House a spherical roller bearing, 100 mm outside diameter and 25 wide, with a drilled grease groove round the middle of its outer ring. It carries one end of a rail cart's axle. Datum: the axle's axis and the bearing's middle.

The housing hangs under a flat seat 76 mm above the axis, with a 1 mm shim between. The seat has M16 threads 184 apart and 10 mm dowels 124 apart, in line with the bearing's middle. It presses down with 9.1 kN.

Inboard, a web stands 39.5 mm away; outboard, the wheel's face is at 42.5 mm, and is sunk 28 mm between its 90 mm hub and 200 mm rim. An 8 mm cover, whose spigot reaches 12.9 mm into the bore, closes the wheel side with four M8 bolts on a 120 mm circle, heads 5.3 mm high. Inboard, a 65 x 85 x 10 seal runs on a 65 mm sleeve. Nothing may hang more than 85 mm below the axis.

The same housing must serve for a located and a floating bearing. Grease from below; dust, rail shocks. 240 a year.

Rail joints hammer this part, so I choose ductile iron over grey. A sand casting gives ring and foot in one piece, with 1.5 degrees of draft to each side of the mid-plane and 4 mm of stock on the foot, which is milled first as the datum.

The width of 55 mm leaves 1.7 mm between the cover's bolt heads and the plane of the wheel's inner face. At the floating end the wheel can come 2.1 mm nearer; the heads then dip 0.4 mm into its hollow, and touch nothing. The ring is 140 mm across: its 20 mm wall has the M8 threads in the middle. The foot is 230 mm long and 27.5 mm thick, 25 under the bolt heads. It lies against the seat, so the load goes through it in compression and the bolts only hold.

The bearing's space is 29.2 mm long once the cover is on. Two 2 mm rings locate the bearing; without them it floats by about 2 mm each way.

The inboard seal sits in its own 85 mm bore behind a 70 mm opening. The grease nipple is screwed in at the lowest point and ends 75 mm below the axis.

The model, in build123d:

```python
"""Bearing housing. The origin is the bearing's middle; Z points along the axle to the wheel, Y up to the seat."""

import math
from build123d import *

BEARING_D = 100
BEARING_W = 25
HOUSING_D, HOUSING_W, HOUSING_H, HOUSING_DRAFT = 140, 55, 75, 1.5
FOOT_L, FOOT_T, FOOT_PITCH, DOWEL_PITCH, DOWEL_D, DOWEL_DEPTH = 230, 25, 184, 124, 10, 14
SPOT_D = 32
SPOT_DEPTH = 2.5
FOOT_STOCK = 4
DOWEL_BORE = DOWEL_D + 0.05
RING_T = 2
SEAT_HALF = BEARING_W / 2 + RING_T + 0.1  # the cover seats even on thick rings
SEAL_D = 85
LIP_D = 70
LIP_T = 3
COVER_PCD = 120
COVER_TAP = 15
COVER_DRILL = 19
NIPPLE_SEAT, NIPPLE_SPOT, NIPPLE_TAP = HOUSING_D / 2 - 5, 16, 9
LEAD_IN = 1
TAP_DRILL = {4: 3.3, 5: 4.2, 6: 5, 8: 6.8, 16: 14}
CLEARANCE = {3: 3.2, 4: 4.5, 5: 5.5, 6: 6.6, 8: 9, 10: 11, 16: 17.5}
BASE = (Align.CENTER, Align.CENTER, Align.MIN)
TOP = (Align.CENTER, Align.CENTER, Align.MAX)


def grid(pitch, centre=(0, 0)):
    """The four corners of a rectangle; a pitch of 0 leaves two."""
    return sorted({(centre[0] + i * pitch[0] / 2, centre[1] + j * pitch[1] / 2) for i in (-1, 1) for j in (-1, 1)})


def ring_of(pcd, count, start=0):
    return [(pcd / 2 * math.cos(a), pcd / 2 * math.sin(a)) for a in (math.radians(start + 360 * k / count) for k in range(count))]


COVER_BOLTS = ring_of(COVER_PCD, 4, 45)


def half_section(*points):
    """A turned outline of (radius, z) points, to revolve about Z."""
    with BuildSketch(Plane.XZ) as section:
        Polygon(*points, align=None)
    return section.sketch


def corners_at(sketch, points):
    return [v for v in sketch.vertices() if any(math.dist((v.X, v.Y), p) < 1e-3 for p in points)]


def housing_outline():
    """The casting at its parting line, before the foot is machined."""
    radius, under = HOUSING_D / 2, HOUSING_H - FOOT_T
    with BuildSketch() as outline:
        Circle(radius)
        Rectangle(HOUSING_D, HOUSING_H, align=(Align.CENTER, Align.MIN))
        with Locations((0, under - SPOT_DEPTH)):
            Rectangle(FOOT_L, FOOT_T + SPOT_DEPTH + FOOT_STOCK, align=(Align.CENTER, Align.MIN))
        fillet(corners_at(outline, grid((HOUSING_D, 0), (0, under - SPOT_DEPTH))), 5)
        fillet(corners_at(outline, grid((FOOT_L, 0), (0, under - SPOT_DEPTH))), 4)
    return outline.sketch


half, bore = HOUSING_W / 2, BEARING_D / 2
with BuildPart() as housing:
    extrude(housing_outline(), amount=half, both=True, taper=HOUSING_DRAFT)
    split(bisect_by=Plane.XZ.offset(-HOUSING_H), keep=Keep.TOP)
    revolve(half_section((0, -half), (LIP_D / 2, -half), (LIP_D / 2, LIP_T - half), (SEAL_D / 2, LIP_T - half), (SEAL_D / 2, -SEAT_HALF - LEAD_IN),
                         (SEAL_D / 2 + LEAD_IN, -SEAT_HALF), (bore, -SEAT_HALF), (bore, half - LEAD_IN), (bore + LEAD_IN, half), (0, half)), Axis.Z, mode=Mode.SUBTRACT)
    with Locations(Plane.XY.offset(half)), Locations(*COVER_BOLTS):
        Cylinder(8 / 2, COVER_TAP, align=TOP, mode=Mode.SUBTRACT)  # M8
        Cylinder(TAP_DRILL[8] / 2, COVER_DRILL, align=TOP, mode=Mode.SUBTRACT)
    with Locations(Plane.XZ.offset(FOOT_T - HOUSING_H)), Locations(*grid((FOOT_PITCH, 0))):
        Cylinder(SPOT_D / 2, 2 * SPOT_DEPTH, align=BASE, mode=Mode.SUBTRACT)
        Cylinder(CLEARANCE[16] / 2, FOOT_T, align=TOP, mode=Mode.SUBTRACT)
    with Locations(Plane.XZ.offset(-HOUSING_H)), Locations(*grid((DOWEL_PITCH, 0))):
        Cylinder(DOWEL_BORE / 2, DOWEL_DEPTH, align=BASE, mode=Mode.SUBTRACT)
        Cylinder(DOWEL_D / 2 - 0.1, DOWEL_DEPTH + 1, align=BASE, mode=Mode.SUBTRACT)
    with Locations(Plane.XZ.offset(NIPPLE_SEAT)):
        Cylinder(NIPPLE_SPOT / 2, HOUSING_D / 2 - NIPPLE_SEAT, align=BASE, mode=Mode.SUBTRACT)
        Cylinder(6 / 2, NIPPLE_TAP, align=TOP, mode=Mode.SUBTRACT)  # M6, for the grease nipple
        Cylinder(TAP_DRILL[6] / 2, NIPPLE_SEAT, align=TOP, mode=Mode.SUBTRACT)

result = housing.part
```
